The left drive wheel of a cleaning robot swings on an arm inside a well. This part closes the well's upper half. Datum: robot's centre on the floor; x left, y rear, z up, in mm.

- Lower half: inside x 107.5 to 151, y -72 to 38, rim at z 46. Screw pillars for 2.9 screws at (101.5, 14), (140, 44), (157, 4), tops at z 46.
- Arm pivot at y -56.1, z 46: journals 28.2 across at x 107.5 and 10 at x 151, to be covered from above.
- Wheel 72 × 25 at (122.5, 0), top at z 72 when raised.
- Stop the arm's case at x 138, y 0, z 61.5; up to 40 N.
- Anchor a tension spring's rear hook at x 144.75, z 67.5, on the rear wall: 24 N. It is fitted last, from above.
- Hold a microswitch 5.8 × 6.5 × 10 over the pivot at x 132.5; lead out inboard.
- Ceiling z 74 over the well and 2.3 mm round it, z 72.8 beyond.
- 300,000 a year.

Everything here is a box with local jobs, so one ABS moulding does it: 1.8 mm walls, open below, drafted 0.6° for a core that fills it. The core also forms the two half bearings.

The ceiling leaves no room for a roof over the wheel, so the roof has a 27 × 32 mm opening there. At the opening's ends the tread has already fallen 3.8 mm. A beam under the roof carries a short rib as the arm's stop, so the load doesn't land on bare roof.

A long slot in the roof lets the spring in from above. Its hook sits on a tooth between two slots in the rear wall, backed by a block outside. At 24 N, 1 mm above its root, the tooth, 3.6 deep there and 2.8 wide at its narrowest, across the block, sees about 4 MPa. The slots open upward, so the cavity forms them without a slide.

The switch fits a close opening in the roof, where it is glued once set. Three flat ears take the screws.

The model, in FreeCAD:

```python
"""Wheel hood left. Upper half of a wheel well"""

import math
import FreeCAD as App
import Part
from FreeCAD import Vector

WALL = 1.8
DRAFT = 1
TALL_DRAFT = 0.6
HOOK_DRAFT = 3  # draft of a steel that reaches through a window to a hook or into a slot
CORNER = WALL / 2  # radius of an inside corner between walls
GLUE_GAP = 0.1
SCREW = 2.9  # thread-forming
CLEAR = {SCREW: 3.2}
DECK_Z = 72.8
PINION, FIRST_WHEEL, FIRST_PINION, SECOND_WHEEL, SECOND_PINION = (0.5, 12), (0.5, 40), (0.6, 12), (0.6, 44), (0.8, 12)
WHEEL_GEAR = (0.8, 56)


def centres(a, b):
    return a[0] * (a[1] + b[1]) / 2


FIRST_AT = (centres(PINION, FIRST_WHEEL), 0)
SECOND_AT = (FIRST_AT[0] + centres(FIRST_PINION, SECOND_WHEEL), 0)
SLEEVE_R = 14.4
WHEEL_D = 72
WHEEL_W = 25
TRACK = 245
AXLE = (SECOND_AT[0] + centres(SECOND_PINION, WHEEL_GEAR), 0)
PIVOT_Z = 46
ARM_X = 146.5
ARM_SLOPE = math.degrees(math.asin((PIVOT_Z - WHEEL_D / 2) / AXLE[0]))
PIVOT_Y = -AXLE[0] * math.cos(math.radians(ARM_SLOPE))
ARM_ENDS = (14.7, 25.6)  # radii round the motor and round the axle
WELL_X, WELL_Y, HOOD_TOP = (107.5, 151), (-72, 38), 73.8
HOOD_SCREWS = [(101.5, 14), (140, 44), (157, 4)]
LUG_R = 21.5
LUG_T = 3.5
CAM_Z = 14
DROP_SWITCH = (ARM_X - CAM_Z, PIVOT_Y)
DROP_SWITCH_SIZE = (5.8, 6.5)


def span(x0, x1, y0, y1, r=0):
    """The bounds and the corner radius of a rectangle."""
    return x0, x1, y0, y1, r


def pad(w, h, r, at):
    """A rectangle with round corners, given by its size and centre."""
    return span(at[0] - w / 2, at[0] + w / 2, at[1] - h / 2, at[1] + h / 2, r)


def outline(shape, z, inset=0):
    x0, x1, y0, y1, r = shape
    x0, x1, y0, y1 = x0 + inset, x1 - inset, y0 + inset, y1 - inset
    if not r:
        return Part.makePolygon([Vector(x0, y0, z), Vector(x1, y0, z), Vector(x1, y1, z), Vector(x0, y1, z), Vector(x0, y0, z)])
    r -= inset
    corners = [(x1 - r, y0 + r, 270), (x1 - r, y1 - r, 0), (x0 + r, y1 - r, 90), (x0 + r, y0 + r, 180)]
    arcs = [Part.makeCircle(r, Vector(x, y, z), Vector(0, 0, 1), a, a + 90) for x, y, a in corners]
    edges = []
    for i, arc in enumerate(arcs):
        edges += [Part.makeLine(arcs[i - 1].Vertexes[-1].Point, arc.Vertexes[0].Point), arc]
    return Part.Wire(edges)


def rib(a, b, width, z0, z1):
    a, b = Vector(a[0], a[1], z0), Vector(b[0], b[1], z0)
    along = (b - a).normalize() * (width / 2)
    across = Vector(-along.y, along.x, 0)
    wire = Part.Wire([
        Part.LineSegment(a + across, b + across).toShape(),
        Part.Arc(b + across, b + along, b - across).toShape(),
        Part.LineSegment(b - across, a - across).toShape(),
        Part.Arc(a - across, a - along, a + across).toShape(),
    ])
    return Part.Face(wire).extrude(Vector(0, 0, z1 - z0))


def lean(height, angle=DRAFT):
    return abs(height) * math.tan(math.radians(angle))


def prism(shape, z0, z1, angle=DRAFT, r=0):
    """A solid that has the shape at z0, and narrows toward z1 by the angle; there its edges have the radius r."""
    if angle:
        solid = Part.makeLoft([outline(shape, z0), outline(shape, z1, lean(z1 - z0, angle))], True, True)
    else:
        solid = Part.Face(outline(shape, z0)).extrude(Vector(0, 0, z1 - z0))
    if r:
        solid = solid.makeFillet(r, [e for e in solid.Edges if all(abs(v.Z - z1) < 1e-4 for v in e.Vertexes)])
    return solid


def well(grow=0):
    return span(WELL_X[0] - grow, WELL_X[1] + grow, WELL_Y[0] - grow, WELL_Y[1] + grow, 2 + grow)


def hood_ears():
    """Each screw of a wheel hood, and the place on the well's wall beside it."""
    return [((x, y), (min(max(x, WELL_X[0]), WELL_X[1]), min(y, WELL_Y[1]))) for x, y in HOOD_SCREWS]


def saddles():
    """The two bearings of a wheel arm, half in the chassis and half in the hood."""
    return [Part.makeCylinder(d / 2, 6, Vector(x + 3, PIVOT_Y, PIVOT_Z), Vector(-1, 0, 0)) for d, x in zip((2 * SLEEVE_R, 10.3), WELL_X)]


def hood_slots():
    """One for the switch's lead, and two for the spring's hook, which sits on the tooth between them."""
    lead = prism(pad(6, 2.9, 0, (WELL_X[0], DROP_SWITCH[1] + 2)), HOOD_TOP, 66, HOOK_DRAFT)
    hook = [prism(pad(2.4, 6, 0, (ARM_X - LUG_T / 2 + dx, WELL_Y[1] + 1)), HOOD_TOP, PIVOT_Z + LUG_R - 1, HOOK_DRAFT) for dx in (-2.6, 2.6)]
    return [lead] + hook


roof, spring_x = HOOD_TOP - WALL, ARM_X - LUG_T / 2

hood = prism(well(WALL), PIVOT_Z, HOOD_TOP, TALL_DRAFT, r=CORNER + WALL)
for ear, root in hood_ears():
    hole = Part.makeCylinder(CLEAR[SCREW] / 2, 2, Vector(ear[0], ear[1], PIVOT_Z))
    hood = hood.fuse(rib(ear, root, 7.2, PIVOT_Z, PIVOT_Z + 2).cut(hole))
hood = hood.cut(prism(well(), PIVOT_Z, roof, TALL_DRAFT, r=CORNER))
for saddle in saddles():
    hood = hood.cut(saddle)
hood = hood.removeSplitter()

for solid in [
    prism(span(ARM_X - 9.5, ARM_X - 7.1, WELL_Y[0] - 0.5, WELL_Y[1] + 0.5), roof, 64),  # the beam that carries the stop
    prism(span(spring_x - 1.6, spring_x + 1.6, WELL_Y[1] + 0.5, WELL_Y[1] + 3.6), PIVOT_Z, DECK_Z - 0.5, TALL_DRAFT),  # backs the spring's tooth
    prism(pad(1.8, 14, 0.5, (ARM_X - 8.3, 0)), 64, WHEEL_D / 2 + ARM_ENDS[1] - lean(7.5)),  # the arm's upper stop
]:
    hood = hood.fuse(solid)
hood = hood.removeSplitter()

for opening in [
    prism(pad(WHEEL_W + 2, 32, 3, (TRACK / 2, 0)), roof, HOOD_TOP, 0),
    prism(pad(DROP_SWITCH_SIZE[0] + GLUE_GAP, DROP_SWITCH_SIZE[1] + GLUE_GAP, 0.3, DROP_SWITCH), roof, HOOD_TOP, 0),
    prism(span(spring_x - 4.3, spring_x + 4.3, PIVOT_Y - 2, WELL_Y[1] - 0.25, 1), roof - CORNER, HOOD_TOP, 0),  # the spring goes in here
] + hood_slots():
    hood = hood.cut(opening)

result = hood.removeSplitter()
Part.show(result)
```
